A mower's caster wheel is split at its middle plane so that a rubber tread can be clamped between two halves. You have the inner half; distances are from the middle plane and the wheel's axis.

It holds a ball bearing, 22 mm outside and 7 mm wide, whose inward face is 10 mm from the plane. The bearing goes in from the wheel's side face. The axle's end screw, with its washer, reaches to 20.7 mm.

The tread is 70.4 mm inside. Its clamped part ends at 21.2 mm, inside a 79 mm diameter. Four 2.9 mm screws on a 57 mm circle come through the outer half and reach 11 mm past the plane.

The wheel carries up to 100 N and runs in wet grass. A guard passes 25.5 mm from the plane. We build 6,000 halves a year.

Wet running and 6,000 pieces a year point to a moulding. PP-GF30 takes up almost no water, so the bearing seat keeps its size.

The half is a side plate 3 mm thick with a drum, a hub and four screw bosses behind it. The drum is 71 mm across and stretches the tread slightly. The plate's edge, 79 mm across, starts at 21 mm, so it squeezes the tread's clamped part by 0.2 mm.

A moulded bore would be tapered, so the seat is moulded small and bored to 21.92 mm, a light press for the bearing. A shoulder at 10 mm stops it. The bore stays open to the side face, so the bearing can be pressed in from there and the axle's end screw lies sunk inside.

The bosses have 2.35 mm pilot holes, in which the screws cut 11 mm of thread.

The model, in CadQuery:

```python
"""Caster inner half."""

import math
import cadquery as cq

WALL = 3
DRAFT = 1.5
RIB_DRAFT = 0.6
COVE = WALL / 2
ROOT = 1
SMALL_PILOT = 2.3
SMALL_CLEAR = 3.3
CASTER_HALF, CASTER_PLATE_R, CASTER_DRUM_R, CASTER_PCD, CASTER_BEARING_W = 24, 39.5, 35.5, 57, 10
CASTER_HOLES = SMALL_CLEAR + 0.3, SMALL_PILOT + 0.05  # outer half, inner half
CASTER_SEAT = 21.92


def lean(height, angle):
    return height * math.tan(math.radians(angle))


def posts(root, tip, diameter, angle=RIB_DRAFT):
    """The ring of round bosses (or holes) from root to tip, with their diameter at the tip."""
    height = abs(tip - root)
    post = cq.Solid.makeCone(
        diameter / 2,
        diameter / 2 + lean(height, angle),
        height,
        cq.Vector(0, 0, tip),
        cq.Vector(0, 0, root - tip),
    )
    return cq.Workplane("XY").polarArray(CASTER_PCD / 2, 0, 360, 4).eachpoint(lambda loc: post.moved(loc))


def cored(mouth, floor, diameter):
    """Holes that a drafted pin leaves, with their diameter at the mouth."""
    return posts(mouth, floor, diameter - 2 * lean(abs(floor - mouth), RIB_DRAFT))


def post_corner(edge):
    """True for the upright corners between the posts and the drum wall."""
    middle = edge.Center()
    return 1 < middle.z < CASTER_HALF - WALL - 1 and 31 < math.hypot(middle.x, middle.y) < 34


def caster_moulding(hole):
    face, seat = CASTER_HALF, CASTER_BEARING_W
    half = (
        cq.Workplane("XZ")
        .polyline([
            (9.3, 0), (13.7, 0), (14, face - WALL),
            (CASTER_DRUM_R - 3.3, face - WALL), (CASTER_DRUM_R - 2.9, 0),
            (CASTER_DRUM_R - 0.3, 0), (CASTER_DRUM_R, face - WALL),
            (CASTER_PLATE_R, face - WALL), (CASTER_PLATE_R - 0.1, face),
            (19, face), (18.5, face + 0.8), (11.6, face + 0.8),
            (11.3, seat + 7.5), (10.75, seat + 6.6), (10.65, seat), (9.5, seat),
        ])
        .close()
        .revolve(360, (0, 0, 0), (0, 1, 0))
        .union(posts(face - 1, 0, 8.6))
    )
    half = half.edges().filter(post_corner).fillet(ROOT)

    # inside corners under the plate, without its rim
    reach = CASTER_DRUM_R + 1
    under = cq.selectors.BoxSelector(
        (-reach, -reach, face - WALL - 0.3), (reach, reach, face - WALL + 0.3), boundingbox=True
    )
    half = half.edges(under).fillet(COVE)

    return half.cut(cored(0, face, hole)).cut(posts(face, face - WALL, 6.2, DRAFT))


hole = CASTER_HOLES[1]

bearing = (
    cq.Workplane("XY", origin=(0, 0, CASTER_BEARING_W))
    .circle(CASTER_SEAT / 2)
    .extrude(CASTER_HALF - CASTER_BEARING_W)
)

result = caster_moulding(hole).cut(bearing)
```
